A drone's camera tilts between two cheeks, and a tiny gear motor lies on the tilt axis. This piece closes the left cheek and keeps the motor's body from turning. Take the cheek's outer face as z = 0, z outward. The cheek is 2.3 mm thick with an 8.3 mm bore on the axis, and the camera turns right behind it. The motor is 6 mm in diameter, and its rear end lies at z = 0. Two 0.4 mm leads leave that end and must go straight up, about 1.4 mm outside the cheek, to a hole in the body. The motor's reaction is 20 mN m at most. One a craft makes 100,000 a year.

Holding a round motor against 20 mN m without a screw calls for glue and enough surface. The cap is an ABS drum, 12 mm across and 3 mm high, with a spigot that fills the cheek's bore. The spigot's inside grips the last 2 mm of the motor, about 33 mm² of wall. Glued there, the joint sees 20/(3 x 33) = 0.2 MPa.

A shoulder at the cheek's face stops the motor, which sets how deep it sits. The spigot is 2.1 mm long and ends 0.2 mm short of the cheek's inner face, so it can't touch the camera.

A 2 mm wide groove runs from the middle out through the drum's upper side and lets the leads go up. It stays open toward the cheek, so the mould's core forms it together with the motor's seat.

CAD program (CadQuery, mm):

```python
"""Motor cap."""

import math
import cadquery as cq

DRAFT = 1.0
WALL = 1.1
GLUE_GAP = 0.12
CHEEK_BORE = 8.2
DRUM_R, DRUM_HIGH = 6, 3
TILT_MOTOR_D = 6


def lean(degrees):
    return math.tan(math.radians(degrees))


def cheek_cap(inside):
    """A drum about z, from the cheek outward, with a spigot in the cheek; inside: the profile from the spigot's end to the axis."""
    tube = CHEEK_BORE / 2
    return (
        cq.Workplane("XZ")
        .polyline([(0, DRUM_HIGH), (DRUM_R - 0.1, DRUM_HIGH), (DRUM_R, 0), (tube, 0), (tube, -1.8), (tube - 0.3, -2.1), *inside])
        .close()
        .revolve(360, (0, 0, 0), (0, 1, 0))
        .faces(">Z")
        .edges()
        .fillet(1.1)
    )


def lead_way():
    # For the gearmotor's leads
    wide, long = 2, DRUM_R + 1
    z0, z1 = -3, DRUM_HIGH - WALL - 0.1
    spread = 2 * (z1 - z0) * lean(DRAFT)
    return (
        cq.Workplane("XY", origin=(0, long / 2, z0))
        .rect(wide + spread, long + spread)
        .workplane(offset=z1 - z0)
        .rect(wide, long)
        .loft(ruled=True)
    )


bore, floor = (TILT_MOTOR_D + GLUE_GAP) / 2, DRUM_HIGH - WALL
cap = cheek_cap([(bore + 0.2, -2.1), (bore, -1.9), (bore, 0), (bore - 0.5, 0), (bore - 0.55, floor), (0, floor)])

result = cap.cut(lead_way())
```
